Over the right rear wheel of a robotic mower, a trim must finish the edge of the wheel arch and cover the tyre's front, since the cover alone is too narrow. From the axle, the middle plane and the ground: the tyre has a radius of 110 mm at 110 mm height and spans 148 to 193 mm outboard; the cover's edge, 146 mm outboard, falls from 242 mm height at 115 mm behind to 224 mm at 91 mm ahead, and the arch then slopes down and outward to 139 mm ahead and 178.5 mm outboard at 111 mm height. Screw bosses stand 134 mm outboard at 47 mm behind (228 mm high) and 55 mm ahead (219 mm high), and one in the bumper at 144 mm ahead, 161 mm outboard, 120 mm high. Cover and trim can shift 4.5 mm together in a collision. Sun, mud, 20,000 a year.

The trim moves with the cover while the wheel doesn't, so the gap to the tyre comes first. The flare's rear edge passes the tyre at 5.2 mm. A rearward shift of 4.5 mm takes 4.2 mm of that, and it still clears.

One ASA moulding forms both runs: a ledge 4.2 mm thick along the cover's edge, out to 161 mm, and a flare about 3.4 mm thick down the front of the arch. The flare runs outward as it falls and ends 192.5 mm outboard, just inside the wheel's face, so the trim adds nothing to the mower's width.

Two lugs pass under the cover's lip to its bosses, and a foot 4 mm thick reaches behind the bumper's end to the third. All three screws go in from below and stay hidden. The third ties the long flare at its free end, where grass and knocks would otherwise bend it.

CAD program (build123d, mm):

```python
"""Right arch trim."""

import math
from build123d import *

WALL = 2.5  # covers
DRAFT = 1
FINE_DRAFT = 0.6  # bosses, ribs and deep walls
CLEAR_D = 4.3
RIDGE_X = 31
RIDGE_Z = 275
ROOF_FALL = 0.225  # both roof planes, mm per mm
NOSE_X, TAIL_X, CREASE_Y = 365, -115, 146  # the ends of the crease
SEAM_Z = 142.5
BAND_Z = 111
ARCH_X, ARCH_SEAM_X = 91.5, 125.5  # the arch's front edge at the crease and at the seam
BAND_LINE = [(60, 178.5), (311, 178.5), (347, 165), (378.5, 141), (409, 79), (423, 0)]
LEDGE_Y, LEDGE_REAR, LEDGE_T = 161, (-105, 155.5), 4.2
FLARE_BACK, FLARE_T = 9.5, 4.5  # the flare's outer edge lies this far behind the arch; its thickness along x
TRIM_SCREWS = [(-47, 134, 228), (55, 134, 219)]
TRIM_FOOT, TRIM_FOOT_T, TRIM_HEEL_X = (144, 161, 120), 4, 129.5  # a third screw holds the flare to the bumper


def slope(degrees):
    return math.tan(math.radians(degrees))


def roof_z(x):
    return RIDGE_Z - ROOF_FALL * abs(x - RIDGE_X)


def crease_z(x):
    return roof_z(TAIL_X) + (roof_z(NOSE_X) - roof_z(TAIL_X)) * (x - TAIL_X) / (NOSE_X - TAIL_X)


def arch_x(z):
    return ARCH_SEAM_X + (ARCH_X - ARCH_SEAM_X) * (z - SEAM_Z) / (crease_z(ARCH_X) - SEAM_Z)


def corners(points):
    """For each corner: its point, the ways to its neighbours, and 1 if it is convex, else -1."""
    spots = [Vector(*p) for p in points]
    turn = sum(a.cross(b).Z for a, b in zip(spots, spots[1:] + spots[:1]))
    for before, p, after in zip(spots[-1:] + spots, spots, spots[1:] + spots[:1]):
        a, b = (before - p).normalized(), (after - p).normalized()
        yield p, a, b, math.copysign(1, b.cross(a).Z * turn)


def inset(points, by):
    moved = [p + (a + b) * (by * way / abs(a.cross(b).Z)) for p, a, b, way in corners(points)]
    return [(p.X, p.Y) for p in moved]


def rounded(points, r, z, by=0):
    """A closed outline at height z with corner radius r (one, or one a corner), set in by `by`."""
    radii = r if isinstance(r, list) else [r] * len(points)
    ends, edges = [], []
    for (p, a, b, way), radius in zip(corners(inset(points, by)), radii):
        p, half = p + Vector(0, 0, z), math.radians(a.get_angle(b)) / 2
        radius = radius and max(radius - way * by, 0.3)
        run = radius / math.tan(half)
        ends.append((p + a * run, p + (a + b).normalized() * (radius / math.sin(half) - radius), p + b * run))
    for (start, middle, end), following in zip(ends, ends[1:] + ends[:1]):
        if (end - start).length > 1e-6:
            edges.append(Edge.make_three_point_arc(start, middle, end))
        edges.append(Edge.make_line(end, following[0]))
    return Wire(edges)


def drafted(points, r, z0, z1, draft=DRAFT, by=0):
    """The outline, set in by `by` at z0, narrowing toward z1 (widening, if the draft is negative)."""
    return Solid.make_loft([rounded(points, r, z0, by), rounded(points, r, z1, by + abs(z1 - z0) * slope(draft))], ruled=True)


def cone(x, y, z0, z1, d, draft=FINE_DRAFT):
    """A boss or hole of diameter d at z0, widening toward z1 (narrowing, if the draft is negative)."""
    plane = Plane((x, y, z0), x_dir=(1, 0, 0), z_dir=(0, 0, z1 - z0))
    if not draft:
        return Solid.make_cylinder(d / 2, abs(z1 - z0), plane)
    return Solid.make_cone(d / 2, d / 2 + abs(z1 - z0) * slope(draft), abs(z1 - z0), plane)


def across(profile, half=250):
    """A side profile of (x, z) points, drawn out to both sides."""
    return Solid.extrude(Face(Wire.make_polygon([(x, -half, z) for x, z in profile])), (0, 2 * half, 0))


ALONG_X = Plane(origin=(0, 0, 0), x_dir=(0, 1, 0), z_dir=(1, 0, 0))  # its x, y, z are the mower's y, z, x


def trim_frame():
    """The left trim's top plane, the ends of its flare's front inner edge, and the way from there to its outer edge."""
    top = Plane((ARCH_X, CREASE_Y, crease_z(ARCH_X) - 0.2), z_dir=(crease_z(0) - crease_z(1), 0.1, 1))
    head, foot = Vector(ARCH_X - 0.2, CREASE_Y + 0.05, crease_z(ARCH_X)), Vector(arch_x(BAND_Z) - 0.2, BAND_LINE[0][1] - 1, BAND_Z)
    return top, head, foot, Vector(-FLARE_BACK, LEDGE_Y - CREASE_Y, 0)


def lug_sides(x, z):
    """What lies between the two drafted sides of a trim's lug."""
    return across([(x - 12, z - WALL), (x + 12, z - WALL), (x + 12.5, z + 25), (x - 12.5, z + 25)])


def trim_lug(x, y, z):
    top = crease_z(x) - 2
    with BuildPart() as lug:
        with BuildSketch(ALONG_X.offset(x)):
            Polygon((y - 6, z - WALL), (CREASE_Y + 2.7, z - WALL), (CREASE_Y + 3, top), (CREASE_Y, top), (CREASE_Y - 0.2, z), (y - 5.9, z), align=None)
        extrude(amount=15, both=True)
        add(lug_sides(x, z), mode=Mode.INTERSECT)
    return lug.part


def trim_foot_prism(front, inner, lean):
    """Upward from the underside of a trim's foot. Its rear and outer faces open upward; its inner face leans in, or out if `lean` is negative."""
    z, outer, run = TRIM_FOOT[2] - TRIM_FOOT_T, BAND_LINE[0][1] - 1.5, 150 * slope(DRAFT)
    plans = [[(TRIM_HEEL_X - k, inner + lean * k), (front + k, inner + lean * k), (front + k, outer + k), (TRIM_HEEL_X - k, outer + k)] for k in (0, run)]
    return Solid.make_loft([rounded(plans[0], 0, z), rounded(plans[1], 0, z + 150)], ruled=True)


def make_left_arch_trim():
    top, head, foot, back = trim_frame()
    inner = head.Y
    face = Plane(head, z_dir=back.cross(head - foot))
    with BuildPart() as ledge:
        add(drafted([(TAIL_X, inner), LEDGE_REAR, (ARCH_X - FLARE_BACK, LEDGE_Y), (ARCH_X + 5, LEDGE_Y), (ARCH_X + 5, inner)], [0, 3, 0, 0, 0], 245, 215, FINE_DRAFT))
        split(bisect_by=top, keep=Keep.BOTTOM)
        split(bisect_by=top.offset(-LEDGE_T), keep=Keep.TOP)
        split(bisect_by=face, keep=Keep.BOTTOM)
    with BuildPart() as flare:
        above = head + (head - foot) * 0.05
        add(Solid.extrude(Face(Wire.make_polygon([above, above + back, foot + back, foot])), (-FLARE_T, 0, 0)))
        split(bisect_by=top, keep=Keep.BOTTOM)
    with BuildPart() as shoe:  # it passes behind the bumper's end, and under its boss
        x, y, z = TRIM_FOOT
        add(trim_foot_prism(x, y - 1, 1))
        split(bisect_by=face, keep=Keep.BOTTOM)
        split(bisect_by=Plane(head, z_dir=Vector(0, 1, 0).cross(head - foot)), keep=Keep.BOTTOM)
        add(drafted([(TRIM_HEEL_X + 1, y - 6), (x + 6, y - 6), (x + 6, y + 11.5), (TRIM_HEEL_X + 1, y + 11.5)], 2, z - TRIM_FOOT_T, z))
        add(cone(x, y, z - TRIM_FOOT_T, z, CLEAR_D, 0), mode=Mode.SUBTRACT)
    with BuildPart() as trim:
        add([ledge.part, flare.part, shoe.part])
        # Two lugs that pass under the shell's lip
        for x, y, z in TRIM_SCREWS:
            add(trim_lug(x, y, z))
            add(cone(x, y, z - 4, z + 1, CLEAR_D, 0), mode=Mode.SUBTRACT)
    return trim.part


with BuildPart() as trim:
    add(make_left_arch_trim())
    mirror(about=Plane.XZ, mode=Mode.REPLACE)

result = trim.part
```
